This adapter joins a cup gripper to a robot's ISO 9409-1-31.5-4-M5 tool face: a Ø40 pilot, four M5 on Ø31.5 and a 5 mm dowel on the same circle, straight above the axis. From that face and its axis, a 66 × 30 mm air gripper starts 10 mm ahead, centred 32 mm below, with M4 threads 23 mm to each side at 27 and 41 mm below. Above, a 24.1 mm wide channel that carries the cup's lid and starts 21 mm up must be held under its roof at 64 mm, seen from the wrist by an M4 from the left side (6 mm ahead, 46 mm up) and one from the top (4 mm ahead, 5 mm to the right); the lid's push loads it with 2.4 N m, the wrist can give 30 N m in bending and 18 in twist, tea splashes it, and 400 are needed a year.

One flat plate can do all of it: a body for tool face and gripper, and a tongue that stands up into the channel. I mill it from 6061-T6 and anodise it black against splashes.

It is 12 mm thick. A 2 mm deep register takes the pilot, and 5.5 mm counterbores sink the M5 heads below the front face, which leaves 4.5 mm clamped. At 30 N m the worst M5 sees 4 × 30 / (4 × 0.0315) = 0.95 kN.

The register already centres the plate, so the dowel only has to clock it. Its hole is a radial slot, 5.05 mm wide, which can't fight the register.

The tongue is 24 mm wide and reaches 64 mm up, with one thread in its side and one in its end. The lid bends it with 2.4 N m. The register and the dowel's slot cut into its root, so I count only 10 mm of thickness and 24 − 5.05 = 18.95 mm of width there: 2400 / (18.95 × 10² / 6) = 7.6 MPa, which is little for 6061-T6. Hollow 3.5 mm corners lead it into the body.

The model, in build123d:

```python
"""Gripper plate. The tool face lies at X = 0 and its axis along X; ahead is -X, up is +Z."""

import math
from typing import NamedTuple
from build123d import *

LEAD = 0.5
PITCH = {3: 0.5, 4: 0.7, 5: 0.8, 6: 1, 8: 1.25, 10: 1.5}
CLEAR = {3: 3.4, 4: 4.5, 5: 5.5, 6: 6.6, 8: 9, 10: 11}
PIN_PLAY = 0.05
X, Y, Z = Vector(1, 0, 0), Vector(0, 1, 0), Vector(0, 0, 1)
CENTRE = [(0, 0)]


class Side(NamedTuple):
    """A flat face square to an axis: the way it looks and where it lies. Spots on it are (x, y), (x, z) or (y, z)."""

    way: str
    at: float

    @property
    def normal(self):
        return {"X": X, "Y": Y, "Z": Z}[self.way[1]] * (1 if self.way[0] == "+" else -1)

    @property
    def plane(self):
        return {"X": Plane.YZ.offset(self.at), "Y": Plane.XZ.offset(-self.at), "Z": Plane.XY.offset(self.at)}[self.way[1]]

    def out(self, by):
        return Side(self.way, self.at + by * (1 if self.way[0] == "+" else -1))

    def behind(self, by):
        """The opposite face of a wall that is so thick."""
        return Side({"+": "-", "-": "+"}[self.way[0]] + self.way[1], self.out(-by).at)

    def point(self, spot):
        return self.plane.from_local_coords(spot)

    def places(self, spots):
        return [Plane(self.point(spot), self.plane.x_dir, self.normal).location for spot in spots]


def polar(r, angle, centre=(0, 0)):
    return centre[0] + r * math.cos(math.radians(angle)), centre[1] + r * math.sin(math.radians(angle))


def ring(pcd, count, centre=(0, 0), turn=0):
    """A bolt circle whose holes straddle the direction turn."""
    return [polar(pcd / 2, turn + (k + 0.5) * 360 / count, centre) for k in range(count)]


def turned(spots, angle, centre):
    """Spots, or the circles of an outline, turned about their origin and set down at centre."""
    return [(*polar(b, angle + 90, polar(a, angle, centre)), *rest) for a, b, *rest in spots]


def oblong(a0, a1, b0, b1, r):
    """An outline is a list of circles (a, b, radius), anticlockwise, that a band runs round; a negative radius is hollow."""
    return [(a1 - r, b0 + r, r), (a1 - r, b1 - r, r), (a0 + r, b1 - r, r), (a0 + r, b0 + r, r)]


def slot(a, b, width):
    return [(*a, width / 2), (*b, width / 2)]


def arcs(circles, inset=0):
    """Start, middle and end of the outline's arc on each circle."""
    circles = [(a, b, r - inset) for a, b, r in circles]
    ways = [math.atan2(q[1] - p[1], q[0] - p[0]) - math.acos(max(-1, min(1, round((p[2] - q[2]) / math.dist(p[:2], q[:2]), 9))))
            for p, q in zip(circles, circles[1:] + circles[:1])]
    found = []
    for (a, b, r), start, end in zip(circles, ways[-1:] + ways[:-1], ways):
        sweep = (end - start) % math.tau if r > 0 else -((start - end) % math.tau)
        found.append([(a + r * math.cos(t), b + r * math.sin(t)) for t in (start, start + sweep / 2, end)])
    return found


def outline(circles, inset=0):
    if len(circles) == 1:
        a, b, r = circles[0]
        return Face(Wire.make_circle(r - inset, Plane((a, b, 0))))
    found, edges = arcs(circles, inset), []
    for arc, following in zip(found, found[1:] + found[:1]):
        edges.append(Edge.make_three_point_arc(*arc))
        if math.dist(arc[2], following[0]) > 1e-4:
            edges.append(Edge.make_line(arc[2], following[0]))
    return Face(Wire(edges))


def prism(side, circles, height, inset=0):
    """An outline raised from a side, or sunk into it by a negative height."""
    return Solid.extrude(side.plane * outline(circles, inset), side.normal * height)


def spun(profile):
    """A solid of revolution about Z, from its corners (radius, z)."""
    return Solid.revolve(Face(Wire.make_polygon([(r, 0, z) for r, z in profile])), 360, Axis.Z)


def cut(*solids):
    add(list(solids), mode=Mode.SUBTRACT)


def pocket(side, circles, depth, above=0, inset=0):
    cut(prism(side.out(above), circles, -depth - above, inset))


def bored(side, spots, d, depth, lead=0, above=0):
    mouth = [(d / 2 + lead, above), *([(d / 2 + lead, 0)] if lead and above else []), *([(d / 2, -lead)] if lead else [])]
    tool = spun([(0, above), *mouth, (d / 2, -depth), (0, -depth)])
    cut(*[place * tool for place in side.places(spots)])


def tap_drill(m):
    return round(m - PITCH[m], 1)


def drill_depth(m, depth):
    return depth + 3 * PITCH[m]


def tap_shape(m, depth, drilled=0):
    core, floor = tap_drill(m) / 2, drilled or drill_depth(m, depth)
    return spun([(0, 0), (m / 2, 0), (m / 2, -depth), (core, -depth), (core, -floor), (0, -floor - core / math.tan(math.radians(70)))])


def tapped(side, spots, m, depth, drilled=0):
    cut(*[place * tap_shape(m, depth, drilled) for place in side.places(spots)])


TOOL_D = 40
TOOL_PCD = 31.5
TOOL_PIN = 5
TOOL_HOLES = ring(TOOL_PCD, 4)
TOOL_PIN_AT = [polar(TOOL_PCD / 2, 90)]
PLATE_BACK, PLATE_T, PLATE_PILOT, PLATE_SINK = Side("+X", 2), 12, 2, 5.5
PLATE_FRONT = PLATE_BACK.behind(PLATE_T)
PLATE_SLOT = slot(*turned([(0, -0.5), (0, 0.5)], 0, TOOL_PIN_AT[0]), TOOL_PIN + PIN_PLAY)  # the register centres the plate, so the dowel only clocks it, in a radial slot
PLATE, TONGUE_HALF, TONGUE_TOP = oblong(-49, 49, -48, 17, 4), 12, 64
GRIP_Z = -32
CHUCK_HOLES = [(y, GRIP_Z + z) for y in (-23, 23) for z in (-9, 5)]
CHANNEL_SLOTS = [(-59, 46), (-6, 46)]
CHANNEL_TOP_HOLES = [(-52, 5), (-4, 5)]
PLATE_TOP = PLATE[1][1] + PLATE[1][2]
PLATE_SHAPE = [*PLATE[:2], (TONGUE_HALF + 3.5, PLATE_TOP + 3.5, -3.5), (TONGUE_HALF - 1, TONGUE_TOP - 1, 1), (1 - TONGUE_HALF, TONGUE_TOP - 1, 1),
               (-TONGUE_HALF - 3.5, PLATE_TOP + 3.5, -3.5), *PLATE[2:]]
TONGUE_SIDE, TONGUE_END = Side("-Y", -TONGUE_HALF), Side("+Z", TONGUE_TOP)

with BuildPart() as part:
    add(prism(PLATE_BACK, PLATE_SHAPE, -PLATE_T))
    bored(PLATE_BACK, CENTRE, TOOL_D, PLATE_PILOT, LEAD)  # ISO 9409-1-31.5-4-M5
    pocket(PLATE_BACK, PLATE_SLOT, PLATE_T)
    bored(PLATE_BACK, TOOL_HOLES, CLEAR[5], PLATE_T)
    bored(PLATE_FRONT, TOOL_HOLES, 9.5, PLATE_SINK)
    bored(PLATE_BACK, CHUCK_HOLES, CLEAR[4], PLATE_T)
    tapped(TONGUE_SIDE, CHANNEL_SLOTS[1:], 4, 9)
    tapped(TONGUE_END, CHANNEL_TOP_HOLES[1:], 4, 8)

result = part.part
```
